- A nut turned by bare fingers in the field, on M3 x 30 steel screws, for the leg hinges and lock bolts of a folding drone.
- At a leg hinge it presses an 8 mm disc spring, 3.2 mm bore, to about 300 N. The screw stands 7.2 mm beyond the spring.
- On a lock bolt it bears on a 1.6 mm glass-epoxy plate.
- When stowed, bolts stand 11 mm apart, and each nut must run up a screw that sticks out 28 mm.
- Outdoors, opened and closed every flying day.
- Yearly need: 24,000.

Finger torque sets the diameter. Pressing the spring to 300 N takes roughly 0.2 x 300 N x 3 mm = 0.18 N m, which on a 9 mm rim is 20 N from each finger. A 6 mm nut would ask for 30 N. Larger than 9 mm would narrow the 2 mm gap between stowed neighbours.

The nut is 8 mm long, enough to hold between two fingers and to cover the 7.2 mm of screw at the hinge. The thread goes right through, because a stowed nut has to run up a long screw.

Aluminium rod with a straight knurl, 24 ribs 0.25 mm deep, arrives with its grip already formed. The rod is sawn, faced, drilled and tapped M3. Both rims are bevelled 0.5 mm, which leaves a bearing face about 8 mm across, the size of the spring.

The model, in build123d:

```python
"""Thumb nut."""

import math
from build123d import *

THUMB_D, THUMB_L, THUMB_RIBS, THUMB_RIB = 9.0, 8.0, 24, 0.25


def polar(r, angle, origin=(0, 0)):
    return (origin[0] + r * math.cos(math.radians(angle)), origin[1] + r * math.sin(math.radians(angle)))


def section(points):
    """Half section of a turned piece, (radius, z)."""
    with BuildSketch(Plane.XZ) as shape:
        with BuildLine():
            Polyline(points, close=True)
        make_face()
    return shape.sketch


THUMB_SECTION = [polar(THUMB_D / 2 - THUMB_RIB * (k % 2), 180 * k / THUMB_RIBS) for k in range(2 * THUMB_RIBS)]

with BuildPart() as nut:
    with BuildSketch():
        Polygon(*THUMB_SECTION, align=None)
        Circle(3 / 2, mode=Mode.SUBTRACT)  # M3
    extrude(amount=THUMB_L)
    core, rim = THUMB_D / 2 - 0.5, THUMB_D / 2 + 0.5
    revolve(section([(0, 0), (core, 0), (rim, 1), (rim, THUMB_L - 1), (core, THUMB_L), (0, THUMB_L)]), Axis.Z, mode=Mode.INTERSECT)

result = nut.part
```
